Under the steel blade of a combat robot's front wedge sits a support on each side of the hinge. This is the left one; six a year.

The datum is the hinge's axis and the blade's middle. A fixed eye ends 7.1 to the side. The bracket behind it reaches 12.6 to the side, and its face, 4.8 behind the axis, must stay clear as the blade swings. The blade lies flat 4.5 above the axis. It is 2 thick and 34 wide, and reaches 27.8 ahead. An M3 x 10 screw comes down through it at 12.45 to the side, 2.1 ahead of the axis, and must hold it here. The hinge pin is 3.97 across, ends 15.8 to the side and is notched so that this screw passes through it and locks it.

In use the axis is 7.3 above the floor and the blade slopes down at 24°, with its edge on the floor. Nothing else may drag. Opponents stand on the blade with 15 N and hit it hard.

The cheek joins a barrel for the pin to a wedge that backs the blade almost to its edge. It is milled from 6061 bar, light and easily tapped.

The barrel is 9 mm across, which leaves 2.5 mm round the pin and 0.3 mm to the bracket's face. Its 4 mm seat is blind and 8.6 mm deep, so 1.1 mm of metal closes the outer end. The inner face starts 7.3 mm from the middle, 0.2 mm clear of the eye.

The wedge reaches 23.8 mm ahead. Its underside slopes at 20° to the blade's seat and thins to 0.6 mm at the tip. With the blade's edge on the floor, that tip is still about 1.1 mm up.

The M3 thread breaks into the pin's seat on purpose, so that the screw locks the pin. Above and below the seat, about 4 mm of full thread remains in all.

The part in CadQuery (millimetres):

```python
"""Cheek left. A barrel with the wedge that backs the blade; x = 0 faces the bracket's eye."""

import math
import cadquery as cq

KNUCKLE_R = 4.5
BLADE_SLOPE = 20
BLADE_WIDTH = 34
BLADE_SCREW_X, BLADE_SCREW_AHEAD = 12.45, 2.1
CHEEK_X, CHEEK_REACH, CHEEK_STEP = 7.3, 23.8, 0.3
CHEEK_WIDTH = BLADE_WIDTH / 2 - CHEEK_X
PIN_SEAT_D = 4
PIN_SEAT_DEPTH = 8.6


def sin(angle):
    return math.sin(math.radians(angle))


def cos(angle):
    return math.cos(math.radians(angle))


def cheek_points():
    """Side view of a cheek with its seat for the blade level: top of the barrel, tip (two corners), underside of the barrel."""
    under = (KNUCKLE_R * -sin(BLADE_SLOPE), KNUCKLE_R * -cos(BLADE_SLOPE))
    return [(0, KNUCKLE_R), (-CHEEK_REACH, KNUCKLE_R), (-CHEEK_REACH, under[1] + (CHEEK_REACH + under[0]) * math.tan(math.radians(BLADE_SLOPE))), under]


wedge = cq.Workplane("YZ").polyline(cheek_points()).close().extrude(CHEEK_WIDTH - CHEEK_STEP)
barrel = cq.Workplane("YZ").circle(KNUCKLE_R).extrude(CHEEK_WIDTH)
pin_seat = cq.Workplane("YZ").circle(PIN_SEAT_D / 2).extrude(PIN_SEAT_DEPTH)
screw_hole = (
    cq.Workplane("XY")
    .workplane(offset=KNUCKLE_R)
    .center(BLADE_SCREW_X - CHEEK_X, -BLADE_SCREW_AHEAD)
    .circle(3 / 2)
    .extrude(-2 * KNUCKLE_R)
)

result = wedge.union(barrel).cut(pin_seat).cut(screw_hole)
```
